Servo motor shaft, 6000 rpm. Datum: mounting face z = 0, machine at +z.
- Machine: plain end 19 k6 x 40, M6 centre hole to DIN 332.
- Front bearing: bore 20, z -5 to -19, fixed both ways; circlip in a 19 mm groove ahead of it.
- Rotor core with end rings: bore 24, z -30 to -106, pressed on from behind; tab 4 wide, reaching in to radius 10.7.
- Brake hub: bore 20, z -123 to -139, key 6 x 6 x 14, circlip behind; 10 Nm.
- Rear bearing: bore 15, z -158 to -169; smallest shoulder 19.2.
- Encoder: 1:10 taper in the rear end at z -174, 9.25 at its mouth, M5 screw.
- Loads: 690 N radial at z +20, 21 Nm peak.
- 20,000 a year.

Everything pressed on behind the front bearing goes on from the rear, so the diameters fall that way from a 27 mm collar: 24.04, 22.5, 20.02, 19.2 and 15.01 mm. Each piece passes the smaller seats freely and is pressed only over its own.

C45 bar, turned, with journals, seats and taper ground, is strong enough. At the front circlip groove, 19 mm across, 690 N x 25 mm bends it with 26 MPa and 21 Nm adds 16 MPa of shear.

The core's keyway has its floor at radius 10.4, just above the hub seat's 10.01. The cutter runs out behind the core without marking that seat. In front the keyway ends short of the collar.

The shoulders for brake hub and rear bearing have no chamfer, since they are low and need their whole face. The other seats have lead-ins on the side they are filled from.

CAD program (build123d, mm):

```python
"""Shaft."""

import math
from build123d import *

def sin(degrees):
    return math.sin(math.radians(degrees))


def tan(degrees):
    return math.tan(math.radians(degrees))


LEAD = 0.5  # lead-in chamfers
POINT = 140  # drills
PITCH = {2.5: 0.45, 3: 0.5, 4: 0.7, 5: 0.8, 6: 1.0}
FRAME = 98
FLANGE_T = 9
END_D, END_L, END_CHAMFER = 19, 40, 1
END_THREAD, END_THREAD_L, END_HOLE_L, END_CENTRE_D = 6, 16, 21, 9.6  # DIN 332 centre hole
HOUSING_L = 99
SEAM_Z = -FLANGE_T - HOUSING_L
FRONT_BEARING, FRONT_BEARING_Z = (20, 28.6, 47, 14), -5  # 6204: bore, inner ring, outside, width
KEEPER_Z = FRONT_BEARING_Z - FRONT_BEARING[3]
REAR_BEARING = (15, 21.4, 35, 11)
REAR_BEARING_DEPTH = 50
SPRING_ROOM = 2
SHOULDER_T = 3
REAR_SEAT_END = REAR_BEARING_DEPTH + REAR_BEARING[3] + SPRING_ROOM
REAR_HUB_END = REAR_SEAT_END + SHOULDER_T
STACK_Z = -33
STACK_L = 70
STACK_END_Z = STACK_Z - STACK_L
CORE_BORE = 24
CORE_KEY_W = 4
CORE_KEYWAY_R = 10.4
BALANCE_T = 3
HUB_Z = -123
HUB_L = 16
HUB_BORE = 20
KEY_W, KEY_L, KEYWAY_DEPTH = 6, 14, 3.5  # DIN 6885 A
KEY_Z = HUB_Z - HUB_L / 2
CLIP_D = 19
CLIP_GROOVE_W = 1.3
CLIP_GROOVES = (FRONT_BEARING_Z, HUB_Z - HUB_L - CLIP_GROOVE_W)  # rear flanks
REAR_BEARING_Z, SHAFT_END_Z = SEAM_Z - REAR_BEARING_DEPTH, SEAM_Z - REAR_HUB_END
SHAFT_STEPS = [  # diameter, rear end
    (END_D + 0.01, 0),
    (FRONT_BEARING[0] + 0.01, KEEPER_Z),
    (27, STACK_Z + BALANCE_T),
    (CORE_BORE + 0.04, STACK_END_Z - BALANCE_T - 1),
    (22.5, HUB_Z),
    (HUB_BORE + 0.02, HUB_Z - HUB_L - 4),
    (19.2, REAR_BEARING_Z),  # the abutment of a 6202
    (REAR_BEARING[0] + 0.01, SHAFT_END_Z),
]
SHAFT_LEADS = (LEAD, LEAD, 0, 0.3, 0, LEAD)  # from the collar back; the shoulders for the brake's hub and the rear bearing keep their whole face
TAPER_D, TAPER, TAPER_L, TAPER_THREAD_L, TAPER_HOLE_L = 9.25, 1 / 10, 11, 24, 28
CORE_KEYWAY = (HUB_Z, STACK_Z)  # centres of its ends
UP = (Align.CENTER, Align.CENTER, Align.MIN)
DOWN = (Align.CENTER, Align.CENTER, Align.MAX)


def rounded(before, corner, after):
    """Start, middle and end of the arc that rounds a corner (x, y, radius); a sharp corner is one point."""
    point = Vector(*corner[:2])
    if len(corner) < 3:
        return [point]
    back, on = ((Vector(*c[:2]) - point).normalized() for c in (before, after))
    half = back.get_angle(on) / 2
    return [point + back * corner[2] / tan(half), point + (back + on).normalized() * corner[2] * (1 / sin(half) - 1), point + on * corner[2] / tan(half)]


def outline(corners, plane=Plane.XY):
    """A closed outline through corners (x, y) or (x, y, radius)."""
    turns = [rounded(corners[k - 1], c, corners[(k + 1) % len(corners)]) for k, c in enumerate(corners)]
    edges = []
    for last, turn in zip([turns[-1], *turns], turns):
        edges += [Edge.make_line(last[-1], turn[0])] + ([Edge.make_three_point_arc(*turn)] if len(turn) > 1 else [])
    with BuildSketch(plane) as sketch:
        make_face(edges)
    return sketch.sketch


def half_section(corners):
    """(radius, z) corners, to be revolved about Z."""
    return outline(corners, Plane.XZ)


def bore_section(d, depth, thread=None, thread_l=0):
    """A blind hole from z = 0 down, with the drill's point; a thread is plain at its major diameter."""
    mouth = [(thread / 2, 0), (thread / 2, -thread_l), (d / 2, -thread_l)] if thread else [(d / 2, 0)]
    return [(0, 0), *mouth, (d / 2, -depth), (0, -depth - d / 2 / tan(POINT / 2))]


def blind_hole(d, depth, thread_l=0):
    with BuildPart() as hole:
        revolve(half_section(bore_section(d - PITCH[d], depth, d, thread_l) if thread_l else bore_section(d, depth)), Axis.Z)
    return hole.part


def shaft_corners(steps=SHAFT_STEPS):
    """The outside from the shaft end to the rear; each seat has its lead-in on the side from which it is filled."""
    (end_d, _), (seat_d, seat_z), (collar_d, _) = steps[:3]
    seat = seat_d / 2
    corners = [(end_d / 2 - END_CHAMFER, END_L), (end_d / 2, END_L - END_CHAMFER), (end_d / 2, 0), (seat - 0.25, 0), (seat, -0.25), (seat, seat_z), (collar_d / 2, seat_z)]
    for (d, z), (next_d, _), chamfered in zip(steps[2:], [*steps[3:], (0, 0)], SHAFT_LEADS):
        corners += [(d / 2, z + chamfered)] * bool(chamfered) + [(d / 2 - chamfered, z)] + [(next_d / 2, z)] * bool(next_d)
    return corners


def ring(outside, bore, length, edge=0):
    with BuildPart() as part:
        Cylinder(outside / 2, length, align=UP)
        if edge:
            chamfer(part.edges().filter_by(GeomType.CIRCLE), edge)
        if bore:
            Hole(bore / 2)
    return part.part


mouth, floor = TAPER_D / 2, (TAPER_D - TAPER * TAPER_L) / 2
with BuildPart() as shaft:
    revolve(half_section([(0, END_L), *shaft_corners(), (mouth + LEAD, SHAFT_END_Z), (mouth - LEAD * TAPER / 2, SHAFT_END_Z + LEAD), (floor, SHAFT_END_Z + TAPER_L), (0, SHAFT_END_Z + TAPER_L)]), Axis.Z)
    with Locations(*[(0, 0, z) for z in CLIP_GROOVES]):
        add(ring(FRAME, CLIP_D, CLIP_GROOVE_W), mode=Mode.SUBTRACT)
    with Locations((0, 0, END_L)):
        add(blind_hole(END_THREAD, END_HOLE_L, END_THREAD_L), mode=Mode.SUBTRACT)
        Cone(0, END_CENTRE_D / 2, END_CENTRE_D / 2 / tan(30), align=DOWN, mode=Mode.SUBTRACT)
    with Locations(Location((0, 0, SHAFT_END_Z), (180, 0, 0))):
        add(blind_hole(5, TAPER_HOLE_L, TAPER_THREAD_L), mode=Mode.SUBTRACT)
    with BuildSketch(Plane((0, HUB_BORE / 2 - KEYWAY_DEPTH, KEY_Z), x_dir=(0, 0, 1), z_dir=(0, 1, 0))):
        SlotOverall(KEY_L, KEY_W)
    extrude(amount=KEY_W, mode=Mode.SUBTRACT)
    with BuildSketch(Plane((0, CORE_KEYWAY_R, sum(CORE_KEYWAY) / 2), x_dir=(0, 0, 1), z_dir=(0, 1, 0))):
        SlotCenterToCenter(CORE_KEYWAY[1] - CORE_KEYWAY[0], CORE_KEY_W)
    extrude(amount=CORE_KEY_W, mode=Mode.SUBTRACT)

result = shaft.part
```
